The back of a delivery robot's tower needs a cover that also holds its switches and loudspeakers. In mm: x rearward from the drive axle, y from the middle, z from the floor.

- Outline: body 462 x 394, sides crowned R3000, ends R2000, corners R62. Side covers end at x 162; a ledge lies at z 290, the cap above z 913.
- Held by M4 threads at x 205, y ±90, z 346 and 660.
- Two more M4 screws pass through it at y ±90, z 902, into the cap's nuts at x 220.
- Emergency stop: 22.3 hole, head 39 tall, struck by a palm with 100 N. Two flush push switches need 19.2 holes. All near z 800, safe from passing luggage.
- Two 40 mm loudspeakers, screws on a 32 square.
- Warm air from a small computer must leave.
- White, wiped daily; 3,000 a year.

One ABS moulding with a 3 mm wall does all this, except that a soft bag or a case's corner, if it is pushed in beside the stop, can still press it. The switches sit in a recess of 160 x 70 mm, whose floor lies at x 200, 31 mm inside the skin. The stop's 39 mm head then stands 8 mm proud, where a palm finds it. Alone, it would be the rearmost point there: a case that brushes the back would meet the head first, and halt the robot. So a rounded upright ridge stands on each side of the recess, at y ±96, z 765 to 835 and out to x 239, level with the head: a flat case rides on the ridges, and a palm still fits in the 185 mm or so between them. Their flanks slope, to let a case slide over them, and they are hollow behind, which keeps the wall near 3 mm. The push switches stay deep inside. The recess's drafted walls stiffen its floor against the blow; that is still to be tested.

Screws sit in 9 mm wells that reach in to the threads, so their heads are sunk and the shell is held off the frame at the right depth. Blades at four heights reach behind the side covers and keep the seams flush.

Two rows of 15 slots, at z 315 and 884, let air in low and out high; each row opens about 15 cm². Slots also form the loudspeakers' grilles, with cored bosses behind them. Two upright ribs stiffen the tall back.

The part in build123d (millimetres):

```python
"""Rear shell, drawn facing -x. Turned half round about z, it stands at the robot's back, where x is positive."""

import math
from functools import cache
from build123d import *

SIDES, FAR = (-1, 1), 500  # FAR lies beyond every piece
UP, DOWN, FRONT, REAR, ACROSS = (0, 0, 1), (0, 0, -1), (-1, 0, 0), (1, 0, 0), (0, 1, 0)
CLEAR = {3: 3.4, 4: 4.5, 5: 5.5, 6: 6.6, 8: 9, 10: 11}  # clearance holes by thread
PILOT = {2.9: 2.4, 4.2: 3.5}  # cored holes for thread-forming screws
LONG_HOLE = (6, CLEAR[4])  # for M4 screws that lie far apart in a moulding, whose shrinkage scatters


def pair(x, y):
    """A point and its twin on the other side of the robot."""
    return [(x, side * y) for side in SIDES]


def four(x, y):
    return pair(-x, y) + pair(x, y)


def grid(centre, dx, dy):
    return [(centre[0] + x, centre[1] + y) for x, y in four(dx / 2, dy / 2)]


LENGTH, WIDTH, CORNER_R = 462, 394, 62
SIDE_R, END_R = 3000, 2000
BODY_PLAN = (0, WIDTH, SIDE_R)  # x of the widest place, width there, radius of the sides
WALL, RIB_T, ROOT_R, SEAM, DRAFT = 3, 1.5, 0.75, 0.3, 0.5
BLEND_R = WALL / 2  # inside corners between two walls
SEAM_X = 162  # upright seams of the shells
SILL_Z = 290
CAP_Z = 913
CAP_SCREW_Z = 902
CAP_WELL_X = 220
FINGER_Y = 189.2
GUIDE_X = 152
GUIDE = (7, 2)
REAR_FINGER_ZS = (350, 510, 670, 825)
REAR_BAR_ZS, REAR_BAR_X, REAR_SCREW_Y = (346, 660), 205, 90
RECESS, RECESS_Z, RECESS_X, BUTTON_Y = (160, 70), 800, 200, 55  # the stop button's head stands 8 out of the shell, for a palm
STOP_GUARD, STOP_GUARD_X, STOP_GUARD_Y = (70, 8), 239, 96  # crests of the ridges that keep luggage off the head, level with it
SPEAKER_Y, SPEAKER_Z, SPEAKER_X, SPEAKER_PITCH = 60, 720, 217, 32
VENT_ZS = (315, 884)
WELL_D, WELL_FLOOR = 9, 2


def tan(degrees):
    return math.tan(math.radians(degrees))


@cache
def plan_arcs(form):
    """Centre and angle of a plan's eight arcs about its widest place, clockwise from the right side."""
    middle, width, side_r = form
    side, end = Vector(0, width / 2 - side_r), Vector(LENGTH / 2 + middle - END_R, 0)
    a, b, span = side_r - CORNER_R, END_R - CORNER_R, (end - side).length
    along = (end - side) / span
    foot = (a * a - b * b + span * span) / (2 * span)
    corner = side + along * foot + Vector(along.Y, -along.X) * math.sqrt(a * a - foot * foot)
    side_turn, end_turn = math.degrees(math.asin(corner.X / a)), math.degrees(math.asin(corner.Y / b))
    corner_turn = 90 - side_turn - end_turn
    half = [(side, 2 * side_turn), (corner, corner_turn), (end, 2 * end_turn), (Vector(corner.X, -corner.Y), corner_turn)]
    return half + [(-centre, turn) for centre, turn in half]


def round_plan(shape, form):
    """Carries a shape from the middle of the right side round the plan, arc by arc."""
    centre, turn = plan_arcs(form)[0]
    shape = shape.rotate(Axis(centre, UP), turn / 2)
    for centre, turn in plan_arcs(form):
        yield shape, Axis(centre, DOWN), turn
        shape = shape.rotate(Axis(centre, DOWN), turn)


def plan(out, z=0, form=BODY_PLAN):
    """The plan, offset outward by out."""
    arcs = [[Vector(point) for point in (start, start.rotate(axis, turn / 2), start.rotate(axis, turn))]
            for start, axis, turn in round_plan(Vertex(0, form[1] / 2 + out, z), form)]
    return Face(Wire([Edge.make_three_point_arc(*points) for points in arcs[::-1]]))


@cache
def skin(*rows, form=BODY_PLAN):
    """A solid whose outline runs round the plan through rows of (height, offset) or (height, offset, blend radius)."""
    middle, width, _ = form
    outline = Wire.make_polygon([(width / 2 + out, z) for z, out, *_ in rows], close=False)
    for z, out, *blend in rows:
        if blend:
            outline = outline.fillet_2d(blend[0], [outline.vertices().sort_by_distance((width / 2 + out, z))[0]])
    outline = outline.transform_shape(Plane.YZ.reverse_transform)
    faces = [Face.revolve(edge, turn, axis) for wire, axis, turn in round_plan(outline, form) for edge in wire.edges()]
    return Solid(Shell(faces + [plan(row[1], row[0], form) for row in (rows[0], rows[-1])])).fix().translate((middle, 0, 0))


def tower(out, form=BODY_PLAN):
    return skin((0, out), (1000, out), form=form)


def block(x=(-FAR, FAR), y=(-FAR, FAR), z=(-50, 1100)):
    """The room between pairs of limits."""
    x, y, z = sorted(x), sorted(y), sorted(z)
    return Solid.make_box(x[1] - x[0], y[1] - y[0], z[1] - z[0], Plane((x[0], y[0], z[0])))


def rod(start, way, d, length, draft=0.0):
    """A round pin from start along way; with draft it grows on its way."""
    base = Plane(start, z_dir=way)
    return Solid.make_cone(d / 2, d / 2 + length * tan(draft), length, base) if draft else Solid.make_cylinder(d / 2, length, base)


def bosses(tips, way, screw, room, wall):
    """Cored bosses from their tips along way, as far as the solid wall; the holes end at the solid room."""
    return [(rod(tip, way, 1.8 * screw, 70, DRAFT) & wall) - (rod(tip, way, PILOT[screw], 40, -DRAFT) & room) for tip in tips]


def blade(point, way, along, size, before=0):
    """A rib or tab that grows by the draft on its way into a wall. It has its size at point."""
    tip = Plane(point, x_dir=along, z_dir=way).offset(-before)
    return Solid.extrude_taper(Face.make_rect(*(k - 2 * before * tan(DRAFT) for k in size), tip), Vector(way) * (before + 70), -DRAFT)


def ribs(places, heights, deep, out=0, side=False):
    """Upright ribs inside the front wall, or the right one, that lies at this offset of the plan."""
    half, crown, way = (WIDTH / 2, SIDE_R, ACROSS) if side else (LENGTH / 2, END_R, FRONT)
    crests = [Vector(way) * (half + out - WALL - deep - k * k / (2 * crown)) + Vector(REAR if side else ACROSS) * k for k in places]
    return [blade(crest + (0, 0, sum(heights) / 2), way, UP, (heights[1] - heights[0], RIB_T)) & tower(out - WALL / 2) for crest in crests]


def add_rooted(solids, radius=ROOT_R):
    """Adds ribs, bosses or walls to the piece in hand, and blends their roots."""
    add(solids)
    fillet(edges(Select.NEW), radius)


def screw_hole(start, way, length, along=None):
    """Clears an M4 screw from start along way: a round hole, or a long one that lies along along."""
    if along is None:
        return rod(start, way, CLEAR[4], length)
    with BuildPart() as hole:
        with BuildSketch(Plane(start, x_dir=along, z_dir=way)):
            SlotOverall(*LONG_HOLE)
        extrude(amount=length)
    return hole.part


def well(foot, way, length, along=None):
    """A screw well from its foot along way: its body, and its hollow with the screw's hole."""
    floor = Vector(foot) + Vector(way) * WELL_FLOOR
    return rod(foot, way, WELL_D + 4, length, 1), rod(floor, way, WELL_D, length, 1) + screw_hole(foot, way, length, along)


def both_corners(shape):
    return [shape, shape.mirror(Plane.XZ)]


def panel(out, x, z, y=(-FAR, FAR)):
    """A piece of the body's wall."""
    return (tower(out) - tower(out - WALL)) & block(x, y, z)


def fingers(heights, size, tip_x):
    """Blades that reach from the corners behind the side shells."""
    found = []
    for z in heights:
        tip = blade((-SEAM_X, FINGER_Y - size[0] / 2, z), FRONT, ACROSS, size, SEAM_X - tip_x)
        root = blade((-SEAM_X, FINGER_Y, z), FRONT, ACROSS, (2 * size[0], size[1]))
        found += both_corners((tip + root) & tower(-WALL / 2))
    return found


def recess(wall=0.0):
    """The pocket for the stop, power and release buttons."""
    with BuildPart() as pocket:
        with BuildSketch(Plane.YZ.offset(wall - RECESS_X)), Locations((0, RECESS_Z)):
            RectangleRounded(RECESS[0] + 2 * wall, RECESS[1] + 2 * wall, 18 + wall)
        extrude(amount=-50, taper=-5)
        fillet(pocket.faces().sort_by(Axis.X)[-1].edges(), 3 + wall)
    return pocket.part


def stop_guard(wall=0.0):
    """A sloped ridge beside the recess, which ends within the shell's wall, or the hollow behind it that leaves this wall."""
    with BuildPart() as ridge:
        with BuildSketch(Plane.YZ.offset(wall - STOP_GUARD_X)), Locations((STOP_GUARD_Y, RECESS_Z)):
            SlotOverall(STOP_GUARD[0] - 1.15 * wall, STOP_GUARD[1] - 1.15 * wall, rotation=90)
        extrude(amount=12, taper=-30)
        if not wall:
            fillet(ridge.faces().sort_by(Axis.X)[0].edges(), 2)
    return ridge.part


REAR_WELLS = [(-x, s * REAR_SCREW_Y, z) for s in SIDES for x, z in [(REAR_BAR_X, z) for z in REAR_BAR_ZS] + [(CAP_WELL_X, CAP_SCREW_Z)]]


def rear_wells():
    return [well(foot, FRONT, 30) for foot in REAR_WELLS]


def speaker_screws():
    return [p for centre in ((-SPEAKER_Y, SPEAKER_Z), (SPEAKER_Y, SPEAKER_Z)) for p in grid(centre, SPEAKER_PITCH, SPEAKER_PITCH)]


with BuildPart() as shell:
    add(panel(0, (-FAR, -SEAM_X), (SILL_Z + SEAM, CAP_Z)))
    add(fingers(REAR_FINGER_ZS, GUIDE, GUIDE_X))
    add_rooted([solid & tower(-WALL / 2) for solid in [recess(WALL)] + [body for body, _ in rear_wells()]], BLEND_R)
    add([recess()] + [hollow for _, hollow in rear_wells()], mode=Mode.SUBTRACT)
    with BuildSketch(Plane.YZ):  # button holes, vents and speaker grilles
        with Locations((0, RECESS_Z)):
            Circle(22.3 / 2)
            with GridLocations(2 * BUTTON_Y, 0, 2, 1):
                Circle(19.2 / 2)
        with Locations(*[(0, z) for z in VENT_ZS]), GridLocations(9, 0, 15, 1):
            SlotOverall(26, 4, rotation=90)
        with Locations((-SPEAKER_Y, SPEAKER_Z), (SPEAKER_Y, SPEAKER_Z)), GridLocations(7, 0, 4, 1):
            SlotOverall(24, 3, rotation=90)
    extrude(amount=-LENGTH, mode=Mode.SUBTRACT)
    add_rooted(bosses([(-SPEAKER_X, y, z) for y, z in speaker_screws()], FRONT, 2.9, tower(-WALL), tower(-WALL / 2)))
    add_rooted(ribs((-120, 120), (SILL_Z + 12, CAP_Z - 15), 7))
    add_rooted(both_corners(stop_guard()), BLEND_R)
    add(both_corners(stop_guard(WALL)), mode=Mode.SUBTRACT)

result = shell.part
```
